In the nozzle of a fraction collector, this piece holds a 1.6 mm PTFE capillary that runs straight through it, and anchors the 3 mm guide tube around that capillary. It screws into a 1/4-28 flat-bottomed port 8 mm deep, threaded for the upper 6.5 mm and 5.45 mm wide below, where it presses on a ferrule 4.2 mm across with a 1 mm rim and a cone of 30 degrees a side up to 3 mm height. The guide tube plugs into a barbed cartridge 9 mm long, made for a 6 mm H7 seat, and pulls with up to 1.5 N; users slacken the fitting by hand to change the capillary, buffers may drip on it, and the yearly number is 300.

Every surface is round about the capillary, so I turn the piece from polypropylene bar, which stands up to buffers.

A 1.7 mm bore passes the capillary freely. At the lower end it opens into a 30 degree cone that matches the ferrule and squeezes it onto the capillary as the thread tightens. The nose is 5.2 mm across, so it enters the unthreaded 5.45 mm at the port's foot. The head's shoulder sits 8.5 mm above the port's floor. That leaves 0.5 mm of air over the 8 mm port, so the tightening force goes into the ferrule and not into the shoulder.

The head is 11 mm across and 11.5 high, large enough for fingers. Its seat for the cartridge is reamed to 6 mm for 8.4 mm, with a 5.8 mm drilled end down to 9 mm. The wall round it is 2.5 mm thick and bears the barbs' pressure; another 2.5 mm of solid head remains below the seat.

CAD program (CadQuery, mm):

```python
"""Fitting. A 1/4-28 nut, z from the port's floor. Its cone closes the ferrule on the capillary; its head holds the push-in cartridge, in which the guide tube can swivel."""

import math
import cadquery as cq

EDGE_BREAK = 0.3
PORT_D = 6.35
PORT_DEEP = 8
CAPILLARY_WAY = 1.7
FERRULE_D = 4.2
FERRULE_RIM = 1
FERRULE_CONE = 30
FITTING_D, FITTING_H, FITTING_LIFT = 11, 11.5, 0.5
FITTING_NOSE, FITTING_RELIEF = (5.2, 1.2, 2.5), (5.1, 1.5)  # the nose's diameter, and from, to over the port's floor
COLLET_D = 6.1
COLLET_L = 9
COLLET_GRIP = 0.1
COLLET_SEAT = 8.4
COLLET_PILOT = 5.8
FITTING_HEAD = PORT_DEEP + FITTING_LIFT
FITTING_TOP = FITTING_HEAD + FITTING_H


def ferrule_radius(z):
    return FERRULE_D / 2 - (z - FERRULE_RIM) * math.tan(math.radians(FERRULE_CONE))


(nose, low, start), (root, relief), way = FITTING_NOSE, FITTING_RELIEF, CAPILLARY_WAY / 2
slope, seat = math.tan(math.radians(FERRULE_CONE)), (COLLET_D - COLLET_GRIP) / 2
cone = low + (ferrule_radius(low) - way) / slope
fitting = (
    cq.Workplane("XZ")
    .polyline([
        (ferrule_radius(low), low), (nose / 2, low), (nose / 2, start - (PORT_D - nose) / 2), (PORT_D / 2, start), (PORT_D / 2, FITTING_HEAD - relief),
        (root / 2, FITTING_HEAD - relief), (root / 2, FITTING_HEAD), (FITTING_D / 2, FITTING_HEAD), (FITTING_D / 2, FITTING_TOP - 0.5), (FITTING_D / 2 - 0.5, FITTING_TOP),
        (seat + EDGE_BREAK, FITTING_TOP), (seat, FITTING_TOP - EDGE_BREAK / slope), (seat, FITTING_TOP - COLLET_SEAT), (COLLET_PILOT / 2, FITTING_TOP - COLLET_SEAT),
        (COLLET_PILOT / 2, FITTING_TOP - COLLET_L), (way, FITTING_TOP - COLLET_L), (way, cone),
    ])
    .close()
    .revolve(360, (0, 0, 0), (0, 1, 0))
)

result = fitting
```
